On the main brush of a robot vacuum, this part holds two rubber blades and two bristle strips on a plastic tube. The tube is 18 mm outside, 14 mm inside and 149 mm long. The strips are flexible, bought to length at 142.5 mm and 8.5 mm high, and their tips must run at 18.6 mm radius. Each has a dovetail foot 3.8 mm wide at its sole, which narrows to 2.2 mm over 1.3 mm of height. They are slid in from one end, where a 24 mm flange then shuts them in; a like flange closes the other end. The brush turns at 1,200 rpm with up to 0.17 N m, among grit and hair. 200,000 brushes are made a year.

Tips at 18.6 mm and strips 8.5 mm high put the soles at 10.1 mm radius. The body is therefore a sleeve of 11.6 mm radius round the tube's 9 mm, with four dovetail grooves that leave about 1 mm of material under each sole.

It is TPU, moulded straight onto the tube. That bonds it against turning without glue, and the soft grooves hold the feet with only 0.05 mm of play. A stall puts 0.17 / 0.0186 = 9 N on the tips, which is little over a whole strip.

The grooves wind half a turn over the brush's length, so a strip meets the floor bit by bit and not with one slap per turn. Two plain mould halves can't make them, soft as the TPU is: on their way round, the grooves come to lie sideways to the pull, and the mould's ribs, 1.5 mm deep, would tear the bonded sleeve. The mould therefore needs a one-piece cavity for the grooves and fins. Their twist is even, so the brush is drawn out of it with the collar first, on a core pin that turns freely, and screws itself out. The grooves are open at one end for loading and stop at a solid collar 10 mm long at the other. They take up 139 mm of the tube, but along the twist, at about 10.8 mm radius, each is 142.6 mm long, so a strip of 142.5 mm fills it. With a collar of 6.5 mm the grooves would be 146 mm long, and a strip would end 3.5 mm short and could slide. The longer collar costs 3.5 mm of swept width. Two low fins stand between the strips.

The model, in CadQuery:

```python
"""Brush vanes. Four dovetail grooves take the strips from their open end at z = 0, where a flange shuts them in."""

import cadquery as cq

BRUSH_Y = (-79, 70)
BRUSH_TWIST = 180
CORE_D = 18

BRUSH_L = BRUSH_Y[1] - BRUSH_Y[0]
VANES_R = CORE_D / 2 + 2.6
STRIP_L, FLAP_ANGLES, BRISTLE_ANGLES = BRUSH_L - 10, (0, 180), (120, 300)  # a strip cut to 142.5 takes up 139 of the tube, since it winds


def dovetail(play=0):
    """Half the outline of a strip's foot, from its sole to its neck."""
    return [(VANES_R - 1.5 - play, 1.9 + play), (VANES_R - 0.2, 1.1 + play), (VANES_R + 0.4, 1.1 + play)]


def symmetric(half):
    """The closed outline from its upper half."""
    return [*half, *((x, -y) for x, y in half[::-1]), half[0]]


fin = [(0, -1.6), (14, -1), (14, 1), (0, 1.6), (0, -1.6)]
section = cq.Sketch().circle(VANES_R)
for a in (60, 240):
    section = section.polygon(fin, angle=a)
for a in FLAP_ANGLES + BRISTLE_ANGLES:
    section = section.polygon(symmetric(dovetail(0.05)), angle=a, mode="s")
section = section.clean()

flange = cq.Workplane("XY", origin=(0, 0, STRIP_L)).circle(VANES_R + 0.3).extrude(BRUSH_L - STRIP_L)
bore = cq.Workplane("XY").circle(CORE_D / 2).extrude(BRUSH_L)

vanes = (
    cq.Workplane("XY")
    .placeSketch(section)
    .twistExtrude(STRIP_L, BRUSH_TWIST * STRIP_L / BRUSH_L)
    .union(flange)
    .cut(bore)
)

result = vanes
```
